Each of the scooter's two thrusters needs a guard over its inlet. The rider pulls it off by hand to rinse out sand, so it should let go somewhere between 40 and 150 N. A test finger 12 mm thick must not pass, while water should pass as freely as possible.

Datum: the duct's front face, on its axis.

- Duct: 91 outside; bore 86.6 at the mouth, narrowing 0.6 degrees a side.
- In the bore, four nibs at 45, 135, 225 and 315 degrees, 3.6 wide and 0.77 high, with their crests 7.0 in. They rise at 21 degrees from the front and fall at 30 degrees behind.
- Propeller: the hub's crown is 1 behind the datum; the blades, 83 across, begin 23 behind.

It gets knocked on rocks and boats, in sun and salt water. 40,000 a year.

The test finger sets the pattern. Twelve spokes, about 1.4 wide, and a ring of 61 across leave gaps that pass a ball of about 11 mm at most. The middle is a solid disc, 27 across, in front of the hub. The grille is domed by 9 mm, which stiffens the thin spokes against a knock.

A spigot 10.5 long enters the bore with 0.12 play and snaps over the nibs. Behind its groove it catches each nib by 0.5 on the 30 degree face. I estimate 90 to 135 N to pull it off, to be tested. The groove runs all round, so the grille goes on at any angle.

PC is tough and lets the spigot flex over the nibs again and again. The grille is injection moulded and parted behind its dome. Two slides form the groove, which is an undercut.

The model, in build123d:

```python
"""Front grille: y runs to the rear along the duct's axis, and the duct's front face lies at y = -21."""

import math
from build123d import *

BORE_DRAFT = 0.6
GRILLE_R, GRILLE_Y, GRILLE_DOME, GRILLE_RING, GRILLE_HUB, SPOKES, CLOCK = 45.5, -25, 10, 30.5, 13.5, 12, 5
DUCT_Y = -21
DUCT_IN = 43.3
NIB_Y = -14
NIB_H = 0.77
SPIGOT_PLAY = 0.12
SPIGOT_L = 10.5
LAND_PLAY = 0.27  # behind the spigot's groove, where it bulges between the nibs


def polar(r, angle, x=0, z=0):
    return x + r * math.cos(math.radians(angle)), z + r * math.sin(math.radians(angle))


def around(solid, angles):
    """Copies about the thruster's axis, at angles seen from the front."""
    return [solid.rotate(Axis.Y, -a) for a in angles]


def evenly(count, first=0):
    return [first + 360 * k / count for k in range(count)]


def duct_r(y):
    return DUCT_IN - (y - DUCT_Y) * math.tan(math.radians(BORE_DRAFT))


def nib_outline(play=0, land=0):
    """From front to rear: a ramp of 21 degrees leads the grille in, and one of 30 holds it. It catches by 0.5, and takes a pull of 90 to 135 N."""
    wall, crest = duct_r(NIB_Y), duct_r(NIB_Y) - NIB_H - play / 6
    return [(wall - play, NIB_Y - 2.15 - play), (crest, NIB_Y - 0.15 - 3 * play), (crest, NIB_Y + 0.15),
            (wall - land, NIB_Y + 0.15 + (wall - land - crest) * math.sqrt(3))]


def dome_y(r):
    ball = ((GRILLE_R - 2) ** 2 + GRILLE_DOME ** 2) / (2 * GRILLE_DOME)
    return GRILLE_Y - GRILLE_DOME + ball - math.sqrt(ball ** 2 - r ** 2)


def grille_dome(behind):
    """Rim, middle and crown of the grille's dome, that far behind its face."""
    return [(r, dome_y(r) + behind) for r in (DUCT_IN - 2, GRILLE_R / 2, 0)]


pitch, spoke = 360 / SPOKES, 1.4
with BuildSketch(Plane.XZ.offset(-GRILLE_Y - 3.5)) as windows:
    Polygon((0, 0), polar(50, -pitch / 2), polar(50, pitch / 2), align=None)
    offset(amount=-spoke / 2 - 0.1)
    Circle(DUCT_IN - 2.35, mode=Mode.INTERSECT)
    fillet(windows.vertices().sort_by(Axis.X)[0],
           (GRILLE_HUB - (spoke / 2 + 0.1) / math.sin(math.radians(pitch / 2))) / (1 / math.sin(math.radians(pitch / 2)) - 1))
# The spigot's groove runs all round, so the grille goes on at any angle
end = DUCT_Y + SPIGOT_L
spigot = [(duct_r(DUCT_Y) - SPIGOT_PLAY, DUCT_Y), *nib_outline(SPIGOT_PLAY, LAND_PLAY), (duct_r(end) - LAND_PLAY, end - 1.8),
          (DUCT_IN - 1.05, end), (DUCT_IN - 1.88, end)]
face, back = grille_dome(0), grille_dome(3)
with BuildPart() as grille:
    with BuildSketch():
        with BuildLine():
            ThreePointArc(*face)
            ThreePointArc(*back)
            Line(face[2], back[2])
            Polyline(face[0], (GRILLE_R - 3.2, GRILLE_Y - 1.2), (GRILLE_R - 1.2, GRILLE_Y - 0.8), (GRILLE_R - 0.1, GRILLE_Y + 0.8),
                     (GRILLE_R, DUCT_Y), *spigot, back[0])
        make_face()
    revolve(axis=Axis.Y)
    add(around(extrude(windows.sketch, 15, taper=-0.6, mode=Mode.PRIVATE).solid(), evenly(SPOKES, CLOCK + pitch / 2)), mode=Mode.SUBTRACT)
    with BuildSketch():
        with Locations((GRILLE_RING, dome_y(GRILLE_RING))):
            Polygon((-0.6, 0.3), (0.6, 0.7), (0.7, 3.5), (-0.7, 3.1), align=None)
    revolve(axis=Axis.Y)

result = grille.part
```
